Job: the body that bends in a robot's forearm fork and carries the tool's drive. Datum: wrist centre, X toward the tool, bend axis Y; mm.

- Fork: tines 140 apart
- Bend reducer enters from −Y: fixed case 130 across as far as y = −44; carrier 112 across, its face at y = −38, with clear holes for M10 on an 88 circle in ten places, one of which takes a dowel of 8 (radius ±0.07)
- Shaft cartridge enters from +Y: pilot 48, flange on y = 68, six M5 on 64
- Tool reducer: flange on x = 128, pilot 108 as far as x = 90, twelve M5 on 122
- Behind it a bearing 47 across at x = 60 to 72, and a cap that takes its thrust: 47 across as far as x = 85, then a rim 108 across as far as the reducer
- Two mitre gears meet at the centre, backs 40 out; one, under 44 across, goes in from the nose
- Gears run in grease
- Peaks: 1000 N m about Y, 520 about X
- Low mass, at the end of the arm
- 300 a year

Three bores meet in one grease room, and the piece hangs at the arm's end. That points to A356, sand-cast round cores and milled from its three faces.

The barrel is 148 across and 136 wide, which leaves 2 mm to each tine. On the bend side a 134 recess clears the fixed case by 2 mm all round, and a 112 step centres the carrier. Nine M10 at 38 kN hold 9 × 38 × 0.15 × 0.044 = 2.26 kN m, over twice the peak.

The dowel takes the tenth place, toward the nose. A threaded hole there would break into the gear's throat, but the dowel's slot is only 10 deep. The slot is radial, so only the 112 step centres the joint.

The nose is bored from its end in steps of 108, 47 and 44. Reducer, bearing and the throat that the mitre gear passes are thus cut in line. Two threaded ports let grease out at the back.

CAD program (CadQuery, mm):

```python
"""Wrist body."""

import math
import cadquery as cq

LEAD = 0.6  # lead-in chamfer of seats
FIT = 0.04  # clearance of a dowel, added to its slot's width
DOWEL_FLOAT = 2  # how far a carrier's dowel may lie in or out along its slot
BLEND = 8  # twice the fillet's radius between barrel and nose
DRILL_POINT, JIG_POINT = math.tan(math.radians(20)), math.tan(math.radians(31))
PITCH = {5: 0.8, 10: 1.5}
TAP_DRILL = {5: 4.2, 10: 8.5}


def polar(radius, degrees):
    return radius * math.cos(math.radians(degrees)), radius * math.sin(math.radians(degrees))


def circle_of(pcd, count, first=0.0):
    return [polar(pcd / 2, first + 360 * k / count) for k in range(count)]


def o_ring_step(d, cord):
    """The radius and depth of the recess at a pilot's mouth, which squeezes its O-ring by a quarter."""
    return d / 2 + 1.4 * cord, 0.75 * cord


MOTOR_CORD = 2
BEND_FLANGE, BEND_BODY, BEND_TOP, BEND_CARRIER = 12, 130, 60, 112
BEND_OUT_PCD, BEND_OUT_COUNT, BEND_OUT_SCREW, BEND_DOWEL = 88, 10, 10, 8
FLANGE_BODY, FLANGE_PCD, FLANGE_COUNT = 108, 122, 12
CARRIER_SEAT = 60
NOSE_BEARING_D = 47
PLUG_M, PLUG_PITCH, PLUG_LENGTH, FILL_WAY = 10, 1, 8, 6  # grease ports M10 x 1, which also take a nipple, and the way behind them

DECK_Y = 86
WRIST_R, WRIST_Y, NOSE_R, NOSE_END = 74, 68, 67, 128
CARTRIDGE_D = 48
BEND_OUT_Y = -DECK_Y - BEND_FLANGE + BEND_TOP
BEND_FLOOR_Y = -WRIST_Y + 26
NOSE_BEARING_X, NOSE_FLOOR_X = 60, 85
THROAT_D, THROAT_X = 44, 20  # the mitre gear passes it on its way in, so it is machined in line with the seats

BEND_OUT = cq.Plane((0, BEND_OUT_Y, 0), (-1, 0, 0), (0, -1, 0))  # the dowel lies toward the nose, where a screw would break into the grease
WRIST_FAR = cq.Plane((0, WRIST_Y, 0), (1, 0, 0), (0, 1, 0))
FLANGE_AT = cq.Plane((NOSE_END, 0, 0), (0, 1, 0), (1, 0, 0))


def turned(profile):
    """What an outline of (radius, z) sweeps about Z."""
    return cq.Workplane("XZ").polyline(profile).close().revolve(360, (0, 0), (0, 1))


def tapped(d, depth, pitch=0.0):
    """A blind tapped hole; pitch is that of a fine thread."""
    core = (d - pitch if pitch else TAP_DRILL[d]) / 2
    floor = -depth - 3 * (pitch or PITCH[d])
    return turned([(0, 2), (d / 2, 2), (d / 2, -depth), (core, -depth), (core, floor), (0, floor - core * DRILL_POINT)])


def drill(plane, tool, spots=((0, 0),)):
    """Like holes in a face."""
    shape = tool.val()
    return cq.Workplane(plane).pushPoints(list(spots)).eachpoint(lambda at: shape.moved(at), True)


# barrel and nose
barrel = (
    cq.Workplane("XY")
    .polyline([(0, -WRIST_Y), (WRIST_R - 0.5, -WRIST_Y), (WRIST_R, 1 - WRIST_Y), (WRIST_R, WRIST_Y - 1), (WRIST_R - 0.5, WRIST_Y), (0, WRIST_Y)])
    .close()
    .revolve(360, (0, 0), (0, 1))
)
nose = (
    cq.Workplane("XY")
    .polyline([(0, 0), (0, NOSE_R - 8), (80, NOSE_R - 8), (90, NOSE_R), (NOSE_END, NOSE_R), (NOSE_END, 0)])
    .close()
    .revolve(360, (0, 0), (1, 0))
)
wrist = barrel.union(nose).edges("%BSPLINE").fillet(BLEND / 2)

# bend reducer's recess, room for the mitre gears and cartridge's seat
carrier_ring, carrier_step = o_ring_step(CARRIER_SEAT, MOTOR_CORD)
cartridge_ring, cartridge_step = o_ring_step(CARTRIDGE_D, MOTOR_CORD)
barrel_bore = (
    cq.Workplane("XY")
    .polyline([
        (0, -WRIST_Y - 4),
        (BEND_BODY / 2 + 2 + LEAD, -WRIST_Y - 4),
        (BEND_BODY / 2 + 2 + LEAD, -WRIST_Y),
        (BEND_BODY / 2 + 2, -WRIST_Y + LEAD),
        (BEND_BODY / 2 + 2, BEND_FLOOR_Y),
        (BEND_CARRIER / 2 + LEAD, BEND_FLOOR_Y),
        (BEND_CARRIER / 2, BEND_FLOOR_Y + LEAD),
        (BEND_CARRIER / 2, BEND_OUT_Y),
        (carrier_ring, BEND_OUT_Y),
        (carrier_ring, BEND_OUT_Y + carrier_step),
        (26, BEND_OUT_Y + carrier_step),  # its hole joins the reducer's grease to the mitre gears'
        (26, -25),
        (30, -4),
        (50, -4),
        (52, -2),
        (52, 38),
        (46, 44),
        (CARTRIDGE_D / 2, 44),
        (CARTRIDGE_D / 2, WRIST_Y - cartridge_step - LEAD),
        (CARTRIDGE_D / 2 + LEAD, WRIST_Y - cartridge_step),
        (cartridge_ring, WRIST_Y - cartridge_step),
        (cartridge_ring, WRIST_Y + 4),
        (0, WRIST_Y + 4),
    ])
    .close()
    .revolve(360, (0, 0), (0, 1))
)

# seats of the flange reducer and the nose bearing, and the throat
flange_ring, flange_step = o_ring_step(FLANGE_BODY, MOTOR_CORD)
nose_bore = (
    cq.Workplane("XY")
    .polyline([
        (NOSE_END + 4, 0),
        (NOSE_END + 4, flange_ring),
        (NOSE_END - flange_step, flange_ring),
        (NOSE_END - flange_step, FLANGE_BODY / 2 + LEAD),
        (NOSE_END - flange_step - LEAD, FLANGE_BODY / 2),
        (NOSE_FLOOR_X, FLANGE_BODY / 2),
        (NOSE_FLOOR_X, NOSE_BEARING_D / 2 + LEAD),
        (NOSE_FLOOR_X - LEAD, NOSE_BEARING_D / 2),
        (NOSE_BEARING_X, NOSE_BEARING_D / 2),
        (NOSE_BEARING_X, THROAT_D / 2),
        (THROAT_X, THROAT_D / 2),
        (THROAT_X, 0),
    ])
    .close()
    .revolve(360, (0, 0), (1, 0))
)
wrist = wrist.cut(barrel_bore).cut(nose_bore)

# the dowel's slot points at the axis: the carrier's pilot alone centres the joint, and the slot's flanks clock it
dowel_slot = (
    cq.Workplane(BEND_OUT)
    .center(-BEND_OUT_PCD / 2, 0)
    .slot2D(2 * DOWEL_FLOAT + BEND_DOWEL + FIT, BEND_DOWEL + FIT)
    .extrude(-(BEND_DOWEL + 2))
)
wrist = wrist.cut(dowel_slot)

# a dowel takes the place at -x; nine screws at 38 kN hold 2250 N m by friction
bend_spots = [s for k, s in enumerate(circle_of(BEND_OUT_PCD, BEND_OUT_COUNT)) if k != BEND_OUT_COUNT // 2]
wrist = (
    wrist
    .cut(drill(BEND_OUT, tapped(BEND_OUT_SCREW, 24), bend_spots))
    .cut(drill(WRIST_FAR, tapped(5, 12), circle_of(64, 6, 30)))
    .cut(drill(FLANGE_AT, tapped(5, 13), circle_of(FLANGE_PCD, FLANGE_COUNT, 180 / FLANGE_COUNT)))
)

# outlet and drain; the inlets are in the tool flange and the bend cover
plug_thread = tapped(PLUG_M, PLUG_LENGTH + 4, PLUG_PITCH)
fill_way = turned([(0, 2), (FILL_WAY / 2, 2), (FILL_WAY / 2, -26), (0, -26)])
for degrees in (155, 205):
    x, z = polar(1, degrees)
    plane = cq.Plane((WRIST_R * x, 0, WRIST_R * z), (0, 1, 0), (x, 0, z))
    wrist = wrist.cut(drill(plane, plug_thread)).cut(drill(plane, fill_way))

# a gauge with two pins drops into these at the axis's zero
gauge_hole = turned([(0, 2), (2, 2), (2, -7), (0, -7 - 2 * JIG_POINT)])
wrist = (
    wrist
    .cut(drill(cq.Plane((0, 56, WRIST_R), (1, 0, 0), (0, 0, 1)), gauge_hole))
    .cut(drill(cq.Plane((NOSE_END - 18, 0, -NOSE_R), (1, 0, 0), (0, 0, -1)), gauge_hole))
)

result = wrist
```
